- Front hinge plate of spring-closed sandwich tongs. Each half has one, and the two turn side by side on one 3 mm pin.
- Datum: the pin's axis.
- Arm: an upright 7.14 mm rod. Its centreline passes 17.85 mm from the axis, and the plate joins it permanently.
- Motion: the halves turn 50° against each other, dry, with crumbs and grease about.
- A spring lies across above the pin, its underside 9 mm over the axis.
- Load: a hand may squeeze the grips with 200 N, 62 mm ahead of this pin, while the jaws are blocked. A second pin is 100 mm behind. The front plate then takes about 310 N, roughly along its length.
- Hot, washed often.
- 12,000 a year, four per toaster.

The plate is a short strut between pin and rod, 14.3 mm from the axis to the rod's surface. It is stainless 304, which welds to a stainless arm and stands washing.

At 1.5 mm thick, the 310 N presses on the pin with 310 / (3 × 1.5) = 69 MPa, which is low for this steel. The plate is 12 mm wide, so 4.4 mm of metal remains on each side of the hole, and the straight edge that is welded to the rod is 10 mm long.

The pin end is a full 6 mm radius. It stays 3 mm below the spring and shows no corner as the halves turn. The hole is 3.2 mm, for free turning without oil.

With 12,000 a year a compound die pays. It cuts outline and hole in one stroke, so the hole is always true to the edge, and tumbling takes off the burr. The far corners are rounded by 1 mm, which also spares the die.

The part in CadQuery (millimetres):

```python
"""Pivot plate."""

from math import cos, radians, sin
import cadquery as cq

ROD_D = 25.4 * 9 / 32  # stock rod at the rolling size of M8
ROD_X = 15
PIVOT_UP = 13
SPLAY = 15
PLATE_W = 12
PLATE_T = 1.5
PIVOT_HOLE = 3.2
PLATE_L = ROD_X * cos(radians(SPLAY)) + PIVOT_UP * sin(radians(SPLAY)) - ROD_D / 2

plate = (
    cq.Workplane("XY")
    .box(PLATE_L, PLATE_W, PLATE_T, centered=(False, True, False))
    .edges("|Z and >X")
    .fillet(1)
    .union(cq.Workplane("XY").circle(PLATE_W / 2).extrude(PLATE_T))
    .cut(cq.Workplane("XY").circle(PIVOT_HOLE / 2).extrude(PLATE_T))
)

result = plate
```
